Between the torso and the two legs of a small standing robot figure sits the pelvis, which passes 50 N pressed on the head down to the legs and has room inside for loops of a 3.2 mm cable. From the figure's vertical axis at floor level (x sideways, y back, z up), the torso's lower edge lies at z = 76.4, about 74 mm wide, 34 mm forward and 29 mm back; its two lower 2.6 mm screws run along y at x = ±24, z = 81.5, and clamp whatever fills the gap from y = -17.6 to -16. Each leg hangs from a peg at x = ±20.5, y = -10.5, with a shoulder at z = 62, a 7 mm square key 3 mm high and a 2.6 mm screw from above; a trim block below takes two 2.2 mm screws at x = ±9, y = 15.3; yearly need, 50,000.

An open tray suits this job: the cable loops drop in from above, and the screws for legs and trim block go in from inside. It is moulded in gloss white ABS with walls and floor of 2 mm.

- Two tabs, 8 mm wide and 1.5 mm thick, rise to the torso's screws and are clamped there. A rib behind each stiffens it. Their holes run across the mould's opening, so two slides core them.
- Each hip has a square socket, 11 mm outside, that takes the peg's key. The key stops the leg from turning, so the screw only pulls.
- The front wall of each socket joins the tab. Apart, they would leave a thin blade of steel in the mould.
- The rim steps in by 0.7 mm over its top 1.4 mm. The step reads as a belt groove, and the mould parts there, where the line is hidden.

The model, in FreeCAD:

```python
"""Pelvis."""

import math

import FreeCAD as App
import Part
from FreeCAD import Vector

WALL = 2.0
RIB = 1.2
DRAFT, SKIN_DRAFT = 0.6, 1.5
PLAY = 0.15
BELT_Z = 76.4
BELT_GROOVE = 1.4
PELVIS_Z = 62
CHEST_N, BACK_N = 3.1, 2.9
PELVIS_ROWS = [(PELVIS_Z, 32.8, 29.6, 24.6), (62.3, 33.9, 30.7, 25.7), (63.2, 34.8, 31.6, 26.6), (65, 35.5, 32.3, 27.3), (70, 36.4, 33.2, 28.2), (75, 36.9, 33.7, 28.7), (80, 37.1, 33.9, 28.9)]
LEG_X = 20.5
HIP_Y = -10.5
HIP_BLOCK_Y = 15.3
BIG = (2.6, 2.1, 2.9, 5.2, 5.4)
SMALL = (2.2, 1.75, 2.5, 4.6, 4.8)
SEAT_T = 1.8
TORSO_SCREW_AT = [(23, 110.5), (24, 81.5)]
TORSO_MEET = -16
TAB_T = 1.6
HIP_KEY = 7
HIP_KEY_L = 3
tan = lambda degrees: math.tan(math.radians(degrees))
polar = lambda r, degrees: (r * math.cos(math.radians(degrees)), r * math.sin(math.radians(degrees)))
Y = Vector(0, 1, 0)
Z = Vector(0, 0, 1)
SIDES = (1, -1)
TORSO_SCREWS = [Vector(s * x, TORSO_MEET + SEAT_T, z) for x, z in TORSO_SCREW_AT for s in SIDES]
HIP_SCREWS = [Vector(s * LEG_X, HIP_Y, PELVIS_Z + HIP_KEY_L + WALL) for s in SIDES]
BLOCK_SCREWS = [Vector(s * 9, HIP_BLOCK_Y, PELVIS_Z + WALL) for s in SIDES]


def bar(x, y, w, h, top, bottom):
    """An upright bar, w by h at its top, that grows downwards by the draft."""
    more = (top - bottom) * tan(DRAFT)
    wedge = Part.makeWedge(-w / 2 - more, 0, -h / 2 - more, -h / 2, -w / 2,
                           w / 2 + more, top - bottom, h / 2 + more, h / 2, w / 2)
    wedge.Placement = App.Placement(Vector(x, y, bottom), App.Rotation(Vector(1, 0, 0), 90))
    return wedge


def slab(z0, z1):
    return Part.makeBox(120, 120, z1 - z0, Vector(-60, -60, z0))


def even(rows, step):
    """Rows at even steps, on curves that pass through the given ones and never overshoot them."""
    steps = [max(math.dist(a[:2], b[:2]), abs(a[2] - b[2]), abs(a[3] - b[3])) for a, b in zip(rows, rows[1:])]
    rates = [[(v - u) / h for u, v in zip(a, b)] for a, b, h in zip(rows, rows[1:], steps)]
    slopes = [rates[0], *([2 * p * q / (p + q) if p * q > 0 else 0 for p, q in zip(a, b)] for a, b in zip(rates, rates[1:])), rates[-1]]
    run, out = [0], []
    for h in steps:
        run.append(run[-1] + h)
    count = round(run[-1] / step)
    for i in range(count + 1):
        s = run[-1] * i / count
        k = min(sum(r <= s for r in run), len(steps)) - 1
        t, h = (s - run[k]) / steps[k], steps[k]
        out.append([(1 + 2 * t) * (1 - t) ** 2 * a + t * (1 - t) ** 2 * h * p + t * t * (3 - 2 * t) * b + t * t * (t - 1) * h * q for a, b, p, q in zip(rows[k], rows[k + 1], slopes[k], slopes[k + 1])])
    return out


def rails(rows, k, reach):
    """How much z, half, front and back change around row k."""
    a, b = rows[max(k - reach, 0)], rows[min(k + reach, len(rows) - 1)]
    return [v - u for u, v in zip(a, b)]


def sunk(rows, depth):
    """The rows of the skin that lies depth under these (over them, if negative)."""
    out = []
    for k, (z, half, front, back) in enumerate(rows):
        dz, dhalf, dfront, dback = rails(rows, k, 2)
        run = math.hypot(dz, dhalf)
        out.append([z + depth * dhalf / run, half - depth * dz / run, front - depth * dz / math.hypot(dz, dfront), back - depth * dz / math.hypot(dz, dback)])
    return out


def spline(points, first, last):
    """The cubic spline through points at the parameters 0, 1, 2 and so on, with first and last as its end derivatives."""
    n = len(points) - 1
    solved = [(0.0, points[0] + first / 3)]
    for k in range(1, n):
        before = 1 / 4 if k == 1 else 1 / 6
        here = 7 / 12 if k in (1, n - 1) else 2 / 3
        after = 1 / 4 if k == n - 1 else 1 / 6
        share, pole = solved[-1]
        pivot = here - before * share
        solved.append((after / pivot, (points[k] - pole * before) / pivot))
    poles = [points[-1], points[-1] - last / 3]
    for share, pole in reversed(solved):
        poles.append(pole - poles[-1] * share)
    poles.append(points[0])
    poles.reverse()
    curve = Part.BSplineCurve()
    curve.buildFromPolesMultsKnots(poles, [4] + [1] * (n - 1) + [4], [float(k) for k in range(n + 1)], False, 3)
    return curve


def half_oval(z, half, rise, fullness, lean):
    """From -x over the crown to +x. Fullness 2 is an ellipse and 6 nearly square; the flanks lean in for draft."""
    points = []
    lean = min(lean * abs(rise) / half, 0.5)
    for k in range(17):
        u, v = polar(1, k * 180 / 16)
        r = (abs(u) ** fullness + abs(v) ** fullness) ** (-1 / fullness)
        points.append(Vector(-half * r * u * (1 - lean * r * v), rise * r * v, z))
    ways = [Vector(half * lean, rise, 0) * (math.pi / 16), Vector(half * lean, -rise, 0) * (math.pi / 16)]
    return spline(points, *ways).toShape()


def pelvis_skin(depth=0, step=1.4):
    """The solid lofted through the pelvis's rows, depth under its outside."""
    rows = even(PELVIS_ROWS, step)
    rows = even(sunk(rows, depth), step) if depth else rows
    wires = []
    for k, (z, half, front, back) in enumerate(rows):
        dz, dhalf = rails(rows, k, 1)[:2]
        lean = tan(SKIN_DRAFT) / max(dz / math.hypot(dz, dhalf), 0.2)
        wires.append(Part.Wire([half_oval(z, half, back, BACK_N, lean), half_oval(z, half, -front, CHEST_N, lean)]))
    return Part.makeLoft(wires, True, False, False, 8)


floor, ledge = PELVIS_Z + WALL, BELT_Z - BELT_GROOVE
below = slab(PELVIS_Z - 10, ledge)
pelvis = pelvis_skin().common(below)
seam_face = max(pelvis_skin(0.7).common(below).Faces, key=lambda face: face.CenterOfMass.z)
pelvis = pelvis.fuse(seam_face.extrude(Z * BELT_GROOVE))  # the belt's groove runs round this rim
pelvis = pelvis.cut(pelvis_skin(WALL).common(slab(floor, BELT_Z + 20)))

added, holes = [], []
for at in TORSO_SCREWS[2:]:  # tabs that the torso's screws pass through
    tab_y = TORSO_MEET - TAB_T / 2
    added.append(bar(at.x, tab_y, 8, TAB_T - 0.1, at.z + 4, floor - 1))
    added.append(bar(at.x, tab_y + 3, RIB, 6, BELT_Z - 1, floor - 1))
    holes.append(Part.makeCylinder(BIG[2] / 2, 6, at, -Y))
for at in HIP_SCREWS:
    added.append(bar(at.x, at.y, HIP_KEY + 2 * WALL, HIP_KEY + 2 * WALL, at.z, at.z - HIP_KEY_L - 1))  # the hip's socket, whose front wall joins the tab
    holes.append(bar(at.x, at.y, HIP_KEY + PLAY, HIP_KEY + PLAY, at.z - WALL + 0.1, at.z - HIP_KEY_L - WALL - 1))
    holes.append(Part.makeCylinder(BIG[2] / 2, 4, at - Z * 3))
for at in BLOCK_SCREWS:
    holes.append(Part.makeCylinder(SMALL[2] / 2, 4, at - Z * 3))

result = pelvis.fuse(added).removeSplitter().cut(holes).removeSplitter()
Part.show(result)
```
